Two latch levers turn on neighbouring pivots and mesh with each other. Their pivots stand out from a thin tray wall, and something has to join the outer ends and keep the levers from sliding off.

The pivots are 160 mm apart, each with an M6 button screw (head 10.5 mm) through its middle. Each pivot is 9.94 mm across, and the lever's bore is 10 mm. Handle loads put up to 770 N on one pivot; a drawer caught at speed adds shocks.

An end panel stands 10.2 mm beyond the pivots' ends, and the 3.3 mm screw heads need part of that. Fixed collars pass above as the tray slides, their lower edges 15 mm over the line through the pivots. Below that line a coil spring, 11 mm across, lies between the levers, its axis 3.3 mm inside the pivots' ends. With the handles fully pressed, this axis rises to 14.6 mm under the line. The levers can also slide 0.8 mm outward, and take the spring along. We need 480 a year.

A flat link does both jobs. I cut it by laser from 2 mm S235: 16 mm wide with round ends, 176 mm long overall, with two 6.6 mm holes 160 mm apart.

The width comes from four neighbours. It must cover the 10 mm lever bore to hold the lever on, give the 10.5 mm screw head a full seat, and pass under the collars. Half of 16 mm leaves 7 mm to them.

The fourth neighbour, the spring, rules out a wider strap. With the handles pressed and the levers slid outward, its axis would come within √(2.5² + 4.6²) = 5.2 mm of the lower edge of a 20 mm strap, but its radius is 5.5 mm: that strap would be in its way by 0.3 mm. At 16 mm the edge lies √(2.5² + 6.6²) = 7.1 mm from the axis, 1.6 mm clear of the spring, and the strap still covers the lever bore and seats the screw head.

Strength hardly matters. Even if the whole 770 N pulled along the link, (16 − 6.6) × 2 = 19 mm² beside a hole would see 41 MPa. With 2 mm of strap and 3.3 mm of screw head, 4.9 mm remain to the end panel.

The holes have clearance because the pivots are adjusted before tightening, so the strap ties them by the screws' clamping. Tumbling takes the burrs off, and blackening keeps rust down without adding thickness.

The part in build123d (millimetres):

```python
"""Strap."""

from functools import cache
from build123d import *

CLEAR = {3: 3.4, 4: 4.5, 5: 5.5, 6: 6.6, 8: 9, 10: 11}  # clearance holes
PIVOT_OUT = 80
STRAP = 2
UP = (Align.CENTER, Align.CENTER, Align.MIN)
ADD, CUT = Mode.ADD, Mode.SUBTRACT


def ring(place, diameter, count, start=None):
    start = 180 / count if start is None else start
    return [place * Rot(0, 0, start + k * 360 / count) * Pos(diameter / 2, 0) for k in range(count)]


def boss(spots, diameter, height, mode=ADD):
    with Locations(*spots):
        Cylinder(diameter / 2, height, align=UP, mode=mode)


@cache
def make_strap():
    with BuildPart() as p:
        with BuildSketch():
            SlotCenterToCenter(2 * PIVOT_OUT, 16)  # the latch spring rises close under it
        extrude(amount=STRAP)
        boss(ring(Pos(), 2 * PIVOT_OUT, 2, 0), CLEAR[6], STRAP, CUT)
    return p.part


result = make_strap()
```
